- The forearm's body: it guides a screw-driven carrier that pulls the wrist's belt.
- Datum: its lower end and the forearm's axis; the belt is on the +x side.
- Hollow shaft from below: ø21.96, 20 mm in; two dimples 10 mm up, at -x and +y, for M5 points.
- Lead screw: ø8 on the axis; tip bearing 16 × 5, from 91 to 96 mm.
- Guide rods: ø6 × 96, at x 17.5, y ±6.5.
- Carrier: middle travels from 35.5 to 83.5 mm; 12 mm thick, x from -15, y to ±13. Its tail (24 wide, x from 12.5) hangs 28 mm below the middle; a 7 mm riser, 24.5 mm up, trips a switch at -x by a ø4 pin, 21 mm above the middle.
- Wrist arm: inner face at x -23.5, M4 threads at y ±13, 53, 69 and 85 mm up. Two dowels ø3 × 10, half in each piece: at y -19, 61 mm up, and at y 19, 77 mm up.
- Belt idler: at x 23.5, M4 at y ±17.5, 17.2 mm up.
- Side cover: at x 23.5, M3 at y ±20.7, 5 and 88 mm up.
- Loads: 264 N belt pull, 5 N m bending.
- 200 yearly, indoors.

Screw, rods and wrist arm must stay parallel, so one block holds them all: 6061-T6, 47 × 48 × 97 mm, milled.

A window 37 mm wide and 67.5 mm high opens toward the belt. It leaves a 7.5 mm back wall and 5.5 mm sides. The wrist arm's six screws go in from inside the window, countersunk, because the carrier passes 1 mm from that wall.

Both rod holes run straight through from the top at ø6.02, which keeps their two ends in line. Small set screws hold the rods.

The carrier's tail needs more room than the window gives, so a pocket continues down to 7.2 mm. Its floor stops the carrier 0.3 mm past its lowest place. Only 1.2 mm of wall remains there beside the shaft's bore. The pocket's lower corners have a 2 mm radius, for a 4 mm cutter, and begin 0.2 mm outside the tail's square edges. Corners of 3.1 mm would catch those edges after only 0.14 mm, where a late switch may not have tripped yet. An 8 mm slot in the back wall, open at the top, lets the riser and its pin through.

The part in OpenSCAD (millimetres):

```openscad
// J5 housing. z counts from the elbow's axis, so the part's lower end lies at z = 53.

$fn = 96;
eps = 0.01;

FOREARM_LENGTH = 222.6;
J5_LIMIT = 122;
LEAD_IN = 0.5;
SUNK_HEAD = 2.24;  // a countersunk head's diameter in threads
SUNK_BELOW = 0.2;  // how far it lies under the face
POINT_TIP = 0.4;
TIP_SEAT = 15.99;

// the J5 belt, on two like pulleys
BELT_PITCH = 5.08;
BELT_TEETH = 75;
PULLEY_TEETH = 15;
BELT_CENTRES = BELT_PITCH * (BELT_TEETH - PULLEY_TEETH) / 2;

J4_SHAFT_TOP = 73;
J4_NECK = 22;
J4_NECK_R = (J4_NECK - 0.04) / 2;

J5_HALF_X = 23.5;
J5_HALF_Y = 24;
foot = 53;
top = 150;
J5_BEVEL = 10;
WINDOW_Z = [76.5, 144];
WINDOW_HALF = 18.5;
WINDOW_FLOOR = -16;
WINDOW_R = 5.5;
LEAD_SCREW_HOLE = 10;
ROD_D = 6;
ROD_HOLE = 6.02;
RODS = [[17.5, -6.5], [17.5, 6.5]];
CARRIER_RATE = -BELT_PITCH * PULLEY_TEETH / 360;  // mm a degree
CARRIER_MID = 114.3;  // the carrier's place with a straight wrist
TAIL_END = -28;
TAIL_WAY_X = 12.5 - 0.3;
TAIL_WAY_W = 28.4;
TAIL_WAY_R = 2;  // its corners clear the tail's square edges
OVERRUN = 0.3;  // the way's end stops the carrier before the switch's lever bottoms
TAIL_WAY_Z = round(10 * (CARRIER_MID + CARRIER_RATE * J5_LIMIT + TAIL_END - OVERRUN)) / 10;
RISER_X = -10;
RISER_W = 7;
TRIP_Z = 21;
TRIP_END = CARRIER_MID + CARRIER_RATE * J5_LIMIT + TRIP_Z;
IDLER_Z = FOREARM_LENGTH - BELT_CENTRES;
BEARING_ARM_FOOT = 94;
ARM_DOWEL = [3, 10];
ARM_DOWELS = [[-J5_HALF_X, -19, 114], [-J5_HALF_X, 19, 130]];

// screws: thread, length
HOUSING_SCREW = [5, 12];
HOUSING_SCREW_R = J4_NECK_R - (HOUSING_SCREW[0] - 1 - POINT_TIP) / 2 + HOUSING_SCREW[1];
ROD_SCREW = [3, 3];
IDLER_SCREW = [4, 12];
IDLER_GRIP = 5;
BEARING_ARM_M = 4;
BEARING_ARM_HOLE = 4.5;
SIDE_SCREW = [3, 25];
SIDE_GRIP = 23.5 - 3.5;  // under the sunk head

// A flat-bottomed hole, down from the origin.
module hole(diameter, depth, lead_in = 0) {
    translate([0, 0, -depth])
        cylinder(h = depth + eps, d = diameter);
    if (lead_in > 0)
        translate([0, 0, -lead_in])
            cylinder(h = lead_in + eps, r1 = diameter / 2, r2 = diameter / 2 + lead_in + eps);
}

// A hole from a point towards -x.
module right_hole(at, diameter, depth, lead_in = 0) {
    translate(at) rotate([0, 90, 0]) hole(diameter, depth, lead_in);
}

// Extrudes a profile of y and z from one x to another.
module along_x(from, to) {
    translate([from, 0, 0])
        rotate([90, 0, 90])
            linear_extrude(to - from) children();
}

module rounded_rectangle(width, zs, r) {
    translate([-width / 2 + r, zs[0] + r])
        offset(r = r)
            square([width - 2 * r, zs[1] - zs[0] - 2 * r]);
}

// bevels below the bearing arm
module bevels() {
    for (side = [0, 1])
        mirror([0, side, 0])
            translate([0, 0, foot - eps])
                linear_extrude(BEARING_ARM_FOOT - foot + eps)
                    polygon([
                        [-J5_HALF_X - eps, J5_HALF_Y - J5_BEVEL - eps],
                        [J5_BEVEL - J5_HALF_X + eps, J5_HALF_Y + eps],
                        [-J5_HALF_X - eps, J5_HALF_Y + eps]
                    ]);
}

module window() {
    along_x(WINDOW_FLOOR, J5_HALF_X + eps)
        rounded_rectangle(2 * WINDOW_HALF, WINDOW_Z, WINDOW_R);
}

// The pocket in which the carrier's tail runs; it opens into the window.
module tail_way() {
    along_x(TAIL_WAY_X, J5_HALF_X + eps)
        rounded_rectangle(TAIL_WAY_W, [TAIL_WAY_Z, WINDOW_Z[0] + WINDOW_R], TAIL_WAY_R);
}

// The slot in which the carrier's riser and trip pin run.
module riser_way() {
    along_x(-J5_HALF_X - eps, RISER_X + 0.5)
        hull()
            for (z = [TRIP_END, top])
                translate([0, z]) circle(d = RISER_W + 1);
}

module bores() {
    translate([0, 0, foot]) rotate([180, 0, 0]) {
        hole(J4_NECK, J4_SHAFT_TOP - foot, LEAD_IN);
        hole(LEAD_SCREW_HOLE, WINDOW_Z[0] - foot + eps);
    }
    translate([0, 0, top])
        hole(TIP_SEAT, top - WINDOW_Z[1] + eps, 0.3);
    for (rod = RODS)
        translate([rod[0], rod[1], top])
            hole(ROD_HOLE, top - foot + eps);
}

module screw_holes() {
    // J5 housing screws, in dimples of the J4 shaft
    for (angle = [180, 90])
        rotate([0, 0, angle])
            right_hole([HOUSING_SCREW_R + 3, 0, 63], HOUSING_SCREW[0], HOUSING_SCREW[1] + 3);

    // rod screws
    for (rod = RODS, z = [57.5, 147])
        right_hole([rod[0] + ROD_D / 2 + 3 + 1, rod[1], z], ROD_SCREW[0], 1 + ROD_SCREW[1] + 1.5);

    // bearing arm screws, countersunk in the window's floor
    for (y = [-13, 13], z = [106, 122, 138])
        right_hole([WINDOW_FLOOR, y, z], BEARING_ARM_HOLE, WINDOW_FLOOR + J5_HALF_X + eps,
            (SUNK_HEAD * BEARING_ARM_M - BEARING_ARM_HOLE) / 2 + SUNK_BELOW);

    // threads, three pitches deeper than the screws reach
    for (y = [-17.5, 17.5])
        right_hole([J5_HALF_X, y, IDLER_Z], IDLER_SCREW[0], IDLER_SCREW[1] - IDLER_GRIP + 3 * 0.7);
    for (y = [-20.7, 20.7], z = [58, 141])
        right_hole([J5_HALF_X, y, z], SIDE_SCREW[0], SIDE_SCREW[1] - SIDE_GRIP + 3 * 0.5);
}

module dowel_holes() {
    for (at = ARM_DOWELS)
        translate(at) rotate([0, -90, 0])
            hole(ARM_DOWEL[0], ARM_DOWEL[1] / 2 + 1);
}

difference() {
    translate([-J5_HALF_X, -J5_HALF_Y, foot])
        cube([2 * J5_HALF_X, 2 * J5_HALF_Y, top - foot]);
    bevels();
    window();
    tail_way();
    riser_way();
    bores();
    screw_holes();
    dowel_holes();
}
```
